Two flat links, one on each side of the elbow servo, carry a robot's forearm cover, hand and load. Distances run down the arm from the elbow axis. The servo is 34 mm wide and has M3 threads in each side at 11 and 25 mm, 10 mm to either side of the centre line. The cover is held by M3 screws on the centre line at 95 and 138 mm. It leaves 25 mm to each side of that line at 40 mm, and 15 mm at 148 mm. With the hand blocked 270 mm from the axis, the servo pushes with 5.9 N m, square to the links' faces. Each robot has four links, so 240 a year are made for indoor use.

Servo and cover join the two links at both ends, so they work as a pair. The 5.9 N m becomes 160 N of pull in one and push in the other. The 22 N at the hand also bends each link as a short leaf, 11 N × 70 mm / 2 = 385 N mm. In 3 mm sheet both together stay below 20 MPa, far under what 5052-H32 bears.

Three millimetres also gives the M3 cover screws six turns of thread, tapped straight into the sheet, so no nuts have to be held inside a closed forearm.

The outline tapers from 30 to 16 mm with the arm. It is the same about its centre line, so one laser-cut part fits either side of either arm. A slot of 40 × 12 mm lies between servo and cover screws.

The model, in CadQuery:

```python
"""Forearm plate."""

import cadquery as cq

BIG = (34, 16, 45, 40, 28.5)
MID = (34, 16, 32, 40, 28.5)
HORN_T = 3
LINK_T = 3
FORE_SHELL_SCREWS = (95, 138)


def grid(wide, high, middle=(0, 0)):
    return [(middle[0] + i * wide / 2, middle[1] + j * high / 2) for i in (-1, 1) for j in (-1, 1)]


def side_holes(size):
    """The tapped holes in a bus servo's side, as (toward the tail, along the axis)."""
    return grid(14, size[3] / 2, (size[2] - 14, -HORN_T - size[3] / 2))


MIDDLE = HORN_T + BIG[3] / 2
FORE_PLATE_HOLES = [(x, z + MIDDLE) for x, z in side_holes(MID)]

result = (
    cq.Workplane("XY")
    .polyline([(6, -15), (40, -15), (148, -8), (148, 8), (40, 15), (6, 15)])
    .close()
    .extrude(LINK_T)
    .edges("|Z")
    .fillet(3)
    .faces(">Z")
    .workplane(origin=(0, 0, 0))
    .pushPoints(FORE_PLATE_HOLES)
    .hole(3.4)
    .pushPoints([(60, 0)])
    .slot2D(40, 12)
    .cutThruAll()
    .pushPoints([(x, 0) for x in FORE_SHELL_SCREWS])
    .hole(3)
)
```
